Fitters reach the cylinder of our press through an opening in the machine's roof. They open it to lower the cylinder in, and later whenever a sensor has to be moved for a pack tool of another height. Design the lid.

The opening is 330 mm wide and 150 mm deep, with 8 mm corner radii, in a flat steel roof. From its centre, M4 threads stand in the roof at 174 mm left and right and 55 mm to front and back. The roof's front edge is 100 mm from the centre.

Card dust settles on the roof and must not fall in. People will put things down on the lid. There are 220 V parts below it, so the lid must be earthed when it is shut, without a wire that has to be unplugged. We need 300 a year.

A flat plate that overlaps the opening is all this takes. At 366 x 180 mm it lies on 18 mm of roof at the sides and 15 mm at front and back. That rim keeps dust out and carries whatever is put on the lid, so the screws bear none of that weight. It stays 10 mm behind the roof's front edge.

It is laser-cut from 1.2 mm DC01 and powder coated, with no fold. It weighs 366 x 180 x 1.2 mm x 7.85 g/cm³ = 0.6 kg, so one hand lifts it off.

Four 4.5 mm holes match the threads in the roof. They lie 9 mm from the lid's side edges and 9 mm from the opening, in the middle of the overlap. Toothed washers under the screw heads cut through the paint and earth the lid through its screws, so no wire is needed. The corners are rounded to 5 mm, as hands pass over them.

The part in FreeCAD (millimetres):

```python
"""Hatch."""

import FreeCAD as App
import Part
from FreeCAD import Vector

SKIN = 1.2
HATCH_W = 366
HATCH_D = 180
HATCH_R = 5
HATCH_HOLES = [(x, y) for x in (-174, 174) for y in (-55, 55)]
CLEAR = {3: 3.4, 4: 4.5, 5: 5.5, 6: 6.6, 8: 9, 10: 11, 12: 13.5}


def slab(w, h, z0, z1, r):
    """Rectangular pad with corner radius r, from z0 to z1."""
    box = Part.makeBox(w, h, z1 - z0, Vector(-w / 2, -h / 2, z0))
    corners = [e for e in box.Edges if abs(e.BoundBox.ZLength - (z1 - z0)) < 1e-3]
    return box.makeFillet(r, corners)


def drill(shape, d, at):
    holes = [Part.makeCylinder(d / 2, SKIN + 2, Vector(x, y, -1)) for x, y in at]
    return shape.cut(holes)


hatch = slab(HATCH_W, HATCH_D, 0, SKIN, HATCH_R)
hatch = drill(hatch, CLEAR[4], HATCH_HOLES)

result = hatch
Part.show(result)
```
